- Carries three radial jaws, 120° apart, on hardened rails. 1,200 a year.
- Datum: its underside and the gripper's axis.
- Below: a housing recess, 42 diameter and 1.5 deep; three M2.5 bolts at radius 17.8, midway between jaws; a 2 mm dowel at radius 18.5, 74° from a jaw.
- Also below: a cam, 29.5 diameter, turns 0.4 under the holder. Its central bolt, on a 6 mm washer, rises to height 2.1.
- Jaws: 8 wide, undersides at height 2.3. A 3.8 mm pin hangs from each and travels from radius 8 to 11. Its foot carries a 4.4 mm roller, fitted before the jaw is lowered in from above.
- Rails, two a jaw: 12.5 long, 5 wide, 4 high, undersides at 2.4, centred at radius 12.5, inner faces 4.1 from the jaw's middle. Their inner ends are mitred 20°, so the back is 10.7 long. Each takes two M2 screws from below, at radii 9.5 and 15.5, 7.2 from the middle.
- One rail of each pair must adjust sideways by 0.2.
- Above: a cover at 6.5, with M2 screws at radius 12.5 between jaws.
- Between each jaw and its rails run 2 mm crossed rollers, at height 4.4. One pushes a rail with up to 47 N sideways and 47 N vertically.

Rail positions decide how well three jaws centre, so all lanes and seats are milled in one set-up from a turned disc of stainless 303, 6.5 mm high.

Each lane's floor lies 0.15 mm below the jaw. The rails sit between walls that take the sideways push. One wall is the datum, 2.5 mm thick. The other stands 0.2 mm further back and is tapped M2 at the height of the crossed rollers, so a set screw can push its rail inward. Rail screws pass through 2.4 mm holes, which leave that 0.2 mm of movement, and their heads sink into 4 mm counterbores.

The seat's inner end wall, at radius 6, also stops the crossed rollers. The cutter leaves a 1.6 mm radius in its corners, which the rails' mitred ends clear. Slots 4.8 mm wide let the pins travel with 0.5 mm each side, and pass their 4.4 mm rollers with 0.2 mm each side as the jaws are lowered in. Pockets behind the walls take the M2.5 bolt heads below the cover. The 9 mm bore clears the washer of the cam's bolt by 1.5 mm all round.

CAD program (FreeCAD, mm):

```python
"""Guide holder. Three lanes for the jaws, each between two guide seats with backing walls. The wall at -y is the way's datum; the other carries the preload screw."""

import math
import FreeCAD as App
import Part
from FreeCAD import Vector

JAW_COUNT = 3
SECTOR = 360 / JAW_COUNT
BETWEEN = SECTOR / 2  # bolts and cover screws stand midway between the jaws
STROKE = 3
PIN_R = 8  # the jaw pins' circle, closed
HEAD_D = 44
COVER_TOP = 32.5
JAW_TOP = 34.5
LEAD_IN = 0.3
EDGE = 0.2
SLIP = 0.02  # comes off the disc's diameter twice, and widens the dowel's hole once
BOLT_HOLE = 2.7
DOWEL_D = 2
JAW_H = 7
JAW_Z = JAW_TOP - JAW_H
ROW_Z = 29.6
GUIDE_W = 5
GUIDE_H = 4
GUIDE_X, GUIDE_Y = 12.5, 4.1  # middle and face
GUIDE_Z = ROW_Z - GUIDE_H / 2
GUIDE_SCREW_PITCH = 6
GUIDE_SCREW_Y = 3.1
GUIDE_HOLE, GUIDE_BORE_D, GUIDE_BORE_DEPTH = 2.4, 4, 1.4  # room to set each guide
PRELOAD_ROOM = 0.2
HOLDER_D = 42
HOLDER_Z = 25.2
LANE_Z = JAW_Z - 0.15  # a jaw that lies on this floor has its raceways within their lead-ins
HOLDER_BORE, PIN_SLOT_W = 9, 4.8
SEAT_X = 6  # the seats' end wall, which also stops the rollers
BACKING_WALL, POCKET_R, MILL_R = 2.5, 14.8, 1.6
GUIDE_BACK = GUIDE_Y + GUIDE_W
HOLDER_BOLT_R = 17.8
HOLDER_DOWEL_R, HOLDER_DOWEL_ANGLE = 18.5, 74
COVER_T = 0.8
HOLDER_H = COVER_TOP - COVER_T - HOLDER_Z
COVER_SCREW_R = 12.5
M2 = 2
COVER_HOLE = 2.5
COVER_RELIEF = 0.5


def polar(r, angle):
    return r * math.cos(math.radians(angle)), r * math.sin(math.radians(angle))


def around(shape, start=0):
    """Copies of a shape about the z axis, one for each jaw."""
    return [shape.rotated(Vector(0, 0, 0), Vector(0, 0, 1), start + i * SECTOR) for i in range(JAW_COUNT)]


def bore(d, z0, z1, x=0, y=0):
    """A cylinder between two heights."""
    return Part.makeCylinder(d / 2, z1 - z0, Vector(x, y, z0))


def mouth(d, size, at, into):
    """The 45 degree chamfer of a hole that runs from a point into the part."""
    return Part.makeCone(d / 2 + size, d / 2 - size, 2 * size, at, into)


def milled(prism, x):
    """Rounds the upright edges at that x to the mill's radius."""
    corners = [e for e in prism.Edges if e.BoundBox.ZLength > 1 and all(abs(v.X - x) < 1e-4 for v in e.Vertexes)]
    return prism.makeFillet(MILL_R, corners)


def bolt_pocket(z):
    """The pocket behind two backing walls, about +x; it runs out through the rim."""
    apex = (GUIDE_BACK + BACKING_WALL) / math.sin(math.radians(BETWEEN))
    near, far = ((x - apex) * math.tan(math.radians(BETWEEN)) for x in (POCKET_R, HEAD_D / 2))
    points = [(POCKET_R, -near), (HEAD_D / 2, -far), (HEAD_D / 2, far), (POCKET_R, near)]
    outline = Part.makePolygon([Vector(x, y, z) for x, y in points + points[:1]])
    return milled(Part.Face(outline).extrude(Vector(0, 0, HOLDER_H)), POCKET_R)


def pin_slot():
    """The slot for a jaw's pin, along +x."""
    x0, x1, r = PIN_R, PIN_R + STROKE, PIN_SLOT_W / 2
    outline = Part.Wire([
        Part.LineSegment(Vector(x0, -r, 0), Vector(x1, -r, 0)).toShape(),
        Part.Arc(Vector(x1, -r, 0), Vector(x1 + r, 0, 0), Vector(x1, r, 0)).toShape(),
        Part.LineSegment(Vector(x1, r, 0), Vector(x0, r, 0)).toShape(),
        Part.Arc(Vector(x0, r, 0), Vector(x0 - r, 0, 0), Vector(x0, -r, 0)).toShape(),
    ])
    return Part.Face(outline).extrude(Vector(0, 0, HOLDER_H))


HOLDER_DOWEL = polar(HOLDER_DOWEL_R, HOLDER_DOWEL_ANGLE)
GUIDE_SCREWS = [(GUIDE_X + end * GUIDE_SCREW_PITCH / 2, side * (GUIDE_Y + GUIDE_SCREW_Y)) for side in (1, -1) for end in (-1, 1)]

lane, seat = LANE_Z - HOLDER_Z, GUIDE_Z - HOLDER_Z

holder = Part.makeCylinder(HOLDER_D / 2 - SLIP, HOLDER_H)
holder = holder.makeChamfer(2 * LEAD_IN, [e for e in holder.Edges if isinstance(e.Curve, Part.Circle)])
holder = holder.cut(bore(HOLDER_BORE, 0, HOLDER_H))

jaw_lane = Part.makeBox(HOLDER_D, 2 * GUIDE_Y, HOLDER_H, Vector(0, -GUIDE_Y, lane))
holder = holder.cut(around(jaw_lane))

guide_seat = Part.makeBox(HOLDER_D, 2 * GUIDE_BACK + PRELOAD_ROOM, HOLDER_H, Vector(SEAT_X, -GUIDE_BACK, seat))
holder = holder.cut(around(milled(guide_seat, SEAT_X)))
holder = holder.cut(around(bolt_pocket(seat), BETWEEN))
holder = holder.cut(around(pin_slot()))

holder = holder.cut(around(bore(BOLT_HOLE, 0, seat, HOLDER_BOLT_R), BETWEEN))

holder = holder.cut(bore(DOWEL_D + SLIP, 0, seat, *HOLDER_DOWEL))
holder = holder.cut(mouth(DOWEL_D, LEAD_IN, Vector(*HOLDER_DOWEL, 0), Vector(0, 0, 1)))

holder = holder.cut(around(bore(M2, 0, HOLDER_H, COVER_SCREW_R), BETWEEN))
holder = holder.cut(around(bore(COVER_HOLE, HOLDER_H - COVER_RELIEF, HOLDER_H, COVER_SCREW_R), BETWEEN))

for x, y in GUIDE_SCREWS:
    holder = holder.cut(around(bore(GUIDE_HOLE, 0, seat, x, y)))
    holder = holder.cut(around(bore(GUIDE_BORE_D, 0, GUIDE_BORE_DEPTH, x, y)))

preload = Vector(GUIDE_X, GUIDE_BACK + BACKING_WALL, ROW_Z - HOLDER_Z)
holder = holder.cut(around(Part.makeCylinder(M2 / 2, BACKING_WALL, preload, Vector(0, -1, 0))))
holder = holder.cut(around(mouth(M2, EDGE, preload, Vector(0, -1, 0))))

result = holder.removeSplitter()
Part.show(result)
```
